A one-unit rack console needs a fixed housing at its back for switch board, 12 V supply and rear sockets, 3,000 a year. Positions are x from the centreline, distance forward of the rear face, and height above the console's underside, in mm: rails stand at x ±218, with ledges 1.5 high reaching in to ±206.5 and top flanges, their underside at 41, reaching in to ±198; a separate cover's underside is at 41.5; a cable arm swings from 115 forward. Eight 15-pin sockets start at x 193.3 and run at 35 pitch, 13.4 up; two more sit at −86.7, 13.4 and 31 up, all with jack screws 25 apart. USB sockets (10.7 up) and 11.6 mm round sockets (31.7 up) sit at −113.4 and −130.8, a 19.8 x 27.3 inlet at −194.5 and its switch at −166.5, both 22 up, an earth screw at −149. The supply, 78 x 51, centres on −163, 72.5 forward. A harness with plugs already fitted leaves forwards at x 150, 33 up, through a 10 mm square neck.

The box has to place every socket from one datum, so floor, rear panel and walls are one blank of 1 mm DC01 steel, turret punched, folded and powder coated. No press die is needed.

It is 435.6 mm wide, 0.2 mm clear of each rail, and its floor rests on the ledges. Three tapped collars a side take screws from below.

The 15-pin sockets mount from behind, their jack screws clamping them to the panel so that plug forces stay off the solder. Each cut-out is 28.2 mm wide, which leaves 6.8 mm of steel between neighbours at 35 pitch.

The front wall is 100 mm forward, clear of the arm. Its harness slot is open at the top, so a finished harness drops in with its plugs on. The rear panel rises to 40.8 mm, above the 37.8 mm walls, to give the cover's screws a place at 37.3 mm.

Twelve holes take pressed standoffs for the boards. The earth stud has its own hole in the floor. The powder coat is kept off the floor round it and out of the collars' threads, so that box and rails are earthed through bare steel.

CAD program (FreeCAD, mm):

```python
"""Switch box."""

import math

import FreeCAD as App
import Part
from FreeCAD import Vector

Y = Vector(0, 1, 0)
Z = Vector(0, 0, 1)
SIDES = (1, -1)
THIN = 1
HEAD, CLEAR = {3: 5, 4: 6}, {3: 3.6, 4: 4.5}  # small countersunk heads, whose cone ends within the sheet
COLLAR_H = 1.1
CLINCH_M3 = 4.2
CLINCH_M4 = 5.4
STANDOFF_H = 4
HEIGHT = 42.5
RAIL_X = 219.5
RAIL_T = 1.5
WEB_X = RAIL_X - RAIL_T
ARM_X = 150
HARNESS_Z = 33
NECK = 10
BOX_X, BOX_Y, BOX_Z, PANEL_TOP, WALL_TOP = WEB_X - 0.2, 100, RAIL_T, 40.8, 37.8
BOX_SCREW_X, BOX_SCREWS = RAIL_X - 8.2, (15, 50, 85)
COVER_X = 196.5
COVER_SCREWS = (-175, 0, 175)
COVER_SCREW_Z = 37.3
ANGLE_SCREW_Z = 33
INLET, ROCKER, EARTH = (-194.5, 22), (-166.5, 22), (-149, 23.5)
BOX_STUD, SUPPLY, SUPPLY_HOLES = (-149, 30), (-163, 72.5), (-27.5, 27.5)
PCB_T, PORT_PITCH, CONSOLE_X, INPUT_X, JACK_PITCH = 1.6, 35, -86.7, (-130.8, -113.4), 25
HOST_X = [CONSOLE_X + PORT_PITCH * (8 - i) for i in range(8)]
DSUB_AXIS, USB_AXIS, USB_LIPS, DIN_AXIS, PILLAR_H = 6.25, 3.6, (14.4, 7), 7, 16
MAIN_Z = BOX_Z + STANDOFF_H
MAIN_TOP = MAIN_Z + PCB_T
UPPER_Z = MAIN_TOP + PILLAR_H
UPPER_TOP = UPPER_Z + PCB_T
DSUBS = [(x, MAIN_TOP + DSUB_AXIS) for x in HOST_X] + [(CONSOLE_X, UPPER_TOP + DSUB_AXIS), (CONSOLE_X, MAIN_TOP + DSUB_AXIS)]
MAIN_HOLES = [(-105, 22), *[(x - PORT_PITCH / 2, 22) for x in HOST_X[::2]], *[(x, 87) for x in (-79, 5, 112, 204)], (-116, 49)]
PILLARS = [(-136, 39), (-74, 22)]


def block(x0, x1, y0, y1, z0, z1):
    corner = Vector(min(x0, x1), min(y0, y1), min(z0, z1))
    return Part.makeBox(abs(x1 - x0), abs(y1 - y0), abs(z1 - z0), corner)


def flange(middle, out, length, height, t):
    """An edge flange with its bend. middle is the midpoint of the outside corner line; the plate ends 2 t before it."""
    outer = 2 * t
    k = math.sqrt(0.5)
    along = Z.cross(out)
    start = middle - along * (length / 2)

    def at(x, z):
        return start - out * x + Z * z

    corners = [at(0, outer), at(t, outer)]
    if height > outer:
        corners[1:1] = [at(0, height), at(t, height)]
    edges = [
        Part.Arc(at(outer, 0), at(outer - outer * k, outer - outer * k), at(0, outer)).toShape(),
        *Part.makePolygon(corners).Edges,
        Part.Arc(at(t, outer), at(outer - t * k, outer - t * k), at(outer, t)).toShape(),
        Part.LineSegment(at(outer, t), at(outer, 0)).toShape(),
    ]
    return Part.Face(Part.Wire(edges)).extrude(along * length)


def notch(x, y0, y1, z, width=NECK):
    """The seat of a strain relief, open to the top."""
    return block(x - width / 2, x + width / 2, y0, y1, z - NECK / 2, HEIGHT)


def window(x, z, width, height):
    """A rectangular opening in the rear panel."""
    return block(x - width / 2, x + width / 2, 0, THIN, z - height / 2, z + height / 2)


def countersunk(position, direction):
    """The hole of a countersunk M3 screw, from the head side."""
    hole = Part.makeCylinder(CLEAR[3] / 2, THIN, position, direction)
    head = Part.makeCone(HEAD[3] / 2, CLEAR[3] / 2, (HEAD[3] - CLEAR[3]) / 2, position, direction)
    return hole.fuse(head)


t, bend = THIN, 2 * THIN

# floor
floor = block(bend - BOX_X, BOX_X - bend, 3, BOX_Y - 3, BOX_Z, BOX_Z + t)
floor = floor.fuse(block(3 - BOX_X, BOX_X - 3, bend, BOX_Y - bend, BOX_Z, BOX_Z + t)).removeSplitter()
floor = floor.cut([Part.makeCylinder(CLINCH_M3 / 2, t, Vector(x, y, BOX_Z)) for x, y in MAIN_HOLES + PILLARS])
floor = floor.cut(Part.makeCylinder(2, t, Vector(*BOX_STUD, BOX_Z)))

# front wall
back = block(-BOX_X, BOX_X, BOX_Y - t, BOX_Y, BOX_Z + bend, WALL_TOP)
back = back.cut(notch(ARM_X, BOX_Y - t, BOX_Y, HARNESS_Z))
back = back.cut([Part.makeCylinder(3.4 / 2, t, Vector(x, BOX_Y - t, ANGLE_SCREW_Z), Y) for x in COVER_SCREWS])

# rear panel
panel = block(-BOX_X, BOX_X, 0, t, BOX_Z + bend, PANEL_TOP)
top_corners = [e for e in panel.Edges if e.CenterOfMass.z > PANEL_TOP - 0.01 and e.Length < 2 * t]
panel = panel.makeFillet(2, top_corners)
for s in SIDES:  # a notch under the gap between the cover and each rail's top flange
    panel = panel.cut(block(s * COVER_X, s * (COVER_X + 3), 0, t, PANEL_TOP - 2, PANEL_TOP))
openings = [
    window(*INLET, 20, 27.5),
    window(*ROCKER, 7, 19.4),
    Part.makeCylinder(CLINCH_M4 / 2, t, Vector(EARTH[0], 0, EARTH[1]), Y),
]
for x in INPUT_X:
    openings.append(Part.makeCylinder(6.1, t, Vector(x, 0, UPPER_TOP + DIN_AXIS), Y))
    openings.append(window(x, MAIN_TOP + USB_AXIS, USB_LIPS[0] + 0.8, USB_LIPS[1] + 0.8))

# DE-15, mounted from behind
wide, high = 21.5 / 2, 11.2 / 2
narrow = wide - 2 * high / math.tan(math.radians(80))
d_points = [
    Vector(-narrow, 0, -high),
    Vector(narrow, 0, -high),
    Vector(wide, 0, high),  # wide side up
    Vector(-wide, 0, high),
    Vector(-narrow, 0, -high),
]
d_shape = Part.Face(Part.makePolygon(d_points)).extrude(Y * t)
d_shape = d_shape.makeFillet(3, [e for e in d_shape.Edges if e.Length < 2 * t])
shells = [d_shape.translated(Vector(x, 0, z)) for x, z in DSUBS]

r, end = 3.2 / 2, JACK_PITCH / 2
slot_edges = [
    Part.LineSegment(Vector(-end, 0, -r), Vector(end, 0, -r)).toShape(),
    Part.Arc(Vector(end, 0, -r), Vector(end + r, 0, 0), Vector(end, 0, r)).toShape(),
    Part.LineSegment(Vector(end, 0, r), Vector(-end, 0, r)).toShape(),
    Part.Arc(Vector(-end, 0, r), Vector(-end - r, 0, 0), Vector(-end, 0, -r)).toShape(),
]
slot = Part.Face(Part.Wire(slot_edges)).extrude(Y * t)
jacks = [slot.translated(Vector(x, 0, z)) for x, z in DSUBS]
panel = panel.cut(openings).cut(shells).cut(jacks)

box = floor.fuse(flange(Vector(0, 0, BOX_Z), Vector(0, -1, 0), 2 * (BOX_X - 3), bend, t))
box = box.fuse(flange(Vector(0, BOX_Y, BOX_Z), Vector(0, 1, 0), 2 * (BOX_X - 3), bend, t))
box = box.fuse(back).fuse(panel)
for s in SIDES:
    box = box.fuse(flange(Vector(s * BOX_X, BOX_Y / 2, BOX_Z), Vector(s, 0, 0), BOX_Y - 6, WALL_TOP - BOX_Z, t))

# extruded holes, tapped M3
box_screws = [Vector(s * BOX_SCREW_X, y, BOX_Z) for s in SIDES for y in BOX_SCREWS]
box = box.fuse([Part.makeCylinder((3 + t) / 2, COLLAR_H, p + Z * t) for p in box_screws])
box = box.cut([Part.makeCylinder(3 / 2, t + COLLAR_H, p) for p in box_screws])

# countersunk screws of the cover and the supply
box = box.cut([countersunk(Vector(x, 0, COVER_SCREW_Z), Y) for x in COVER_SCREWS])
box = box.cut([countersunk(Vector(SUPPLY[0] + x, SUPPLY[1], BOX_Z), Z) for x in SUPPLY_HOLES])

result = box.removeSplitter()
Part.show(result)
```
